- Closes the wiring space under a desk lamp's iron weight, so that mains connections can be reached only with a tool. It also carries a felt pad.
- Datum: centre of the weight's underside. The weight is about 151 mm across there, and the wiring channel in it is 30 mm wide and open at the rear.
- The weight has two M3 threads, 45 mm to each side of the centre. They start 1.8 mm above the underside, in recesses 11 mm across at the top and 14.6 mm at the mouth.
- The screws have heads 5.6 mm across and 2.4 mm high, which must not touch the desk.
- The felt is 1.5 mm thick, glued on below, with 10 mm holes at the screws.
- The whole lamp, 3.3 kg, stands on it, indoors.
- 30,000 a year.

The plate only has to span a 30 mm channel and spread 3.3 kg over felt, so thin sheet is enough. It is a disc of galvanised steel, 151 mm across and 0.61 mm thick. The zinc is already on the strip, so this hidden part needs no coating.

The screw heads set the shape. Under a flat plate, a 2.4 mm head would stand 0.9 mm proud of the 1.5 mm felt and scratch the desk. Two dimples raise the seats by 1.8 mm, which puts the heads 0.9 mm above the desk instead. The dimples fit the recesses in the weight, so the rest of the plate lies flat against the iron.

Each seat is 8 mm across, with a 3.4 mm hole. Dimpling, piercing and blanking follow one another in one press tool.

The model, in FreeCAD:

```python
"""Bottom plate. It shuts the wiring in and carries the felt; its screws sit in dimples.

z runs up from the plate's underside, so the weight's underside is at z = 0.61.
"""

import FreeCAD as App
import Part
from FreeCAD import Vector

PAD_D = 151
PLATE_T = 0.61
DIMPLE_D = 8
DIMPLE_H = 1.8
DIMPLE_HOLE = 3.4
PLATE_SCREWS = [(0, 45), (0, -45)]

cone = Part.makeCone(DIMPLE_D / 2 + DIMPLE_H, DIMPLE_D / 2, DIMPLE_H)
dimples = [cone.translated(Vector(x, y, 0)) for x, y in PLATE_SCREWS]
holes = [
    Part.makeCylinder(DIMPLE_HOLE / 2, PLATE_T + DIMPLE_H, Vector(x, y, 0))
    for x, y in PLATE_SCREWS
]

plate = Part.makeCylinder(PAD_D / 2, PLATE_T)
for dimple in dimples:
    plate = plate.fuse(dimple.translated(Vector(0, 0, PLATE_T)))
for tool in dimples + holes:
    plate = plate.cut(tool)

result = plate.removeSplitter()
Part.show(result)
```
